We need a cover for a small switch board in the side of a pump drive. It keeps fingers and drips off the board but leaves its connector open. The board lies in a pocket 40.6 x 23.6 mm with 3.3 mm corners. A ledge 3 mm below the outer surface supports the cover, and nothing may stand out of the pocket.

Measured from the pocket's centre, two M3 threads lie 16 mm to either side along its length. Their button-head screws have heads 1.65 mm high. The connector is centred 7.5 mm along the length, measures 4.5 mm along it and 7.9 mm across, and passes right through the cover. The board's screw heads end 1 mm below the ledge. There is no load beyond handling. Quantity: 1,500 a year.

A flat plate does this job, so I laser-cut it from 1 mm aluminium 5052 and deburr it, with no bends and no tool. The thickness follows from the pocket: 1 mm of sheet and a 1.65 mm screw head make 2.65 mm, which stays under the 3 mm depth.

The outline is 40 x 23 mm with 3 mm corners, so it drops in with 0.3 mm to spare on each side. The two screw holes are 3.4 mm. The connector's window is 6 x 9.4 mm, which leaves 0.75 mm all round for a board that sits slightly off centre. The window lies to one side, so a cover fitted the wrong way round meets the connector and can't go down.

The model, in CadQuery:

```python
"""Sensor cover."""

import cadquery as cq

CLEAR = {2: 2.2, 2.5: 2.9, 3: 3.4, 4: 4.5, 5: 5.5}  # clearance holes for metric screws, by thread size
HOME_HEADER_AT, HOME_HEADER = 7.5, (4.5, 7.9, 6)  # JST PH, three ways
COVER_L = 40
COVER_W = 23
COVER_T = 1
COVER_PITCH = 32
COVER_SCREWS = [(-COVER_PITCH / 2, 0), (COVER_PITCH / 2, 0)]

header_opening = (
    cq.Workplane("XY")
    .center(HOME_HEADER_AT, 0)
    .rect(HOME_HEADER[0] + 1.5, HOME_HEADER[1] + 1.5)
    .extrude(COVER_T)
    .edges("|Z")
    .fillet(0.6)
)

cover = (
    cq.Workplane("XY")
    .rect(COVER_L, COVER_W)
    .extrude(COVER_T)
    .edges("|Z")
    .fillet(3)
    .cut(header_opening)
    .faces(">Z")
    .workplane(origin=(0, 0, COVER_T))
    .pushPoints(COVER_SCREWS)
    .hole(CLEAR[3])
)

result = cover
```
